One sink cools eight Peltier modules that heat and chill two sample blocks. Datum: centre of the modules' seat, z up, y to the rear, mm.

The modules, 34 × 53, lie at x = ±27 and ±63, y = ±27. Through the middle of each an M4 screw comes up from below at 1.5 kN, on washers 9 across. The modules take 672 W in all, and that heat leaves here together with what they draw from the blocks.

The carrier plate's underside is at z = 4.5, with an opening of 196 × 152; M4 screws come down at (±102.5, ±60). A drip pan is held by 3.5 mm tapping screws from below at x = 0 and ±93, y = 0 and ±70. A cut-out and a connector take M3 screws at (±27, 71).

Two 92 mm fans blow up through a deck at z = -55, and the air leaves to the rear. The duct's opening is 217 × 153. Make 3,000 a year.

Air leaves to the rear, so all fins can run that way. One extruded section in 6063-T6 does it, sawn to 150 mm.

The section is 214 mm wide with an 8 mm base and 28 fins, 2 mm thick and 40 mm high. The closest gaps are 4 mm, a depth of ten gaps, which is as slender as I want the die's tongues. Fin faces add up to 28 × 2 × 40 × 150 = 0.34 m². The tips end 7 mm above the deck, so air can spread under them.

Screws come up between the fins. At x = 0, ±27, ±63 and ±93 the gap widens to 10 mm, enough for the 9 mm washers.

Two rails, 9 mm wide, rise 4.5 mm beside the seat to meet the carrier plate and hold its threads. The seat between them is milled flat, because the modules need even contact.

The model, in build123d:

```python
"""Heat sink."""

from build123d import *

PLATE_Z = 197
BLOCKS = (-45, 45)
PITCH = 9
CLAMP = (2 * PITCH, 3 * PITCH)
CLAMPS = [(i * CLAMP[0], j * CLAMP[1]) for i in (-1, 1) for j in (-1, 1)]
SINK_Z, SINK, SINK_T, FIN, FIN_H, RAIL = 192.5, (214, 150), 8, 2, 40, 9
FINS = (6, 13.5, 21, 33, 39, 45, 51, 57, 69, 75, 81, 87, 99, 105.5)  # to each side, with lanes for the screws
CUTOUT = (27, 71)
LID_PLUG = (-27, 71)
RAIL_SCREWS = [(s * (SINK[0] - RAIL) / 2, y) for s in (-1, 1) for y in (-60, 60)]
PAN_SCREWS = [(x, y) for x in (-93, 0, 93) for y in (-70, 0, 70)]
SIDES = (-1, 1)


def clearance(d):
    return {3: 3.4, 4: 4.5, 5: 5.5}[d]


def pitch_of(d):
    return {3: 0.5, 4: 0.7, 5: 0.8}[d]


def rod(d, z0, z1, taper=0, spots=((0, 0),), mode=Mode.ADD, on=Plane.XY):
    """Circles, drawn at z0, that run to z1 and narrow by the taper."""
    with BuildSketch(on.offset(z0)) as s:
        with Locations(*spots):
            Circle(d / 2)
    extrude(s.sketch, abs(z1 - z0), dir=on.z_dir * (z1 - z0), taper=taper, mode=mode)


def holes(d, z0, z1, spots=((0, 0),), on=Plane.XY, taper=0):
    rod(d, z0, z1, taper, spots, Mode.SUBTRACT, on)


def tapped(d, z0, z1, spots=((0, 0),), on=Plane.XY):
    """Blind threads, drilled three pitches deeper."""
    holes(d, z0, z1, spots, on)
    holes(d - pitch_of(d), z0, z1 + (3 if z1 > z0 else -3) * pitch_of(d), spots, on)


def sink_section(stock=0):
    """Base, fins and two rails; stock is what is milled off the seat between the rails."""
    half, rise = SINK[0] / 2, PLATE_Z - SINK_Z
    fins = sorted(s * x for s in SIDES for x in FINS)
    comb = [(x + dx, z) for x in fins for dx, z in ((-FIN / 2, -SINK_T), (-FIN / 2, -SINK_T - FIN_H), (FIN / 2, -SINK_T - FIN_H), (FIN / 2, -SINK_T))]
    return [(-half, -SINK_T), *comb, (half, -SINK_T), (half, rise), (half - RAIL, rise), (half - RAIL, stock), (RAIL - half, stock), (RAIL - half, rise), (-half, rise)]


CLAMP_SCREWS = [(x + u, v) for x in BLOCKS for u, v in CLAMPS]

with BuildPart() as p:
    with BuildSketch(Plane.XZ):
        Polygon(*sink_section(), align=None)
    extrude(amount=SINK[1] / 2, both=True)
    holes(4, 0, -SINK_T, PAN_SCREWS)
    tapped(4, PLATE_Z - SINK_Z, PLATE_Z - SINK_Z - 7.2, RAIL_SCREWS)
    holes(clearance(4), 0, -SINK_T, CLAMP_SCREWS)
    holes(3, 0, -SINK_T, [CUTOUT, LID_PLUG])

result = p.part
```
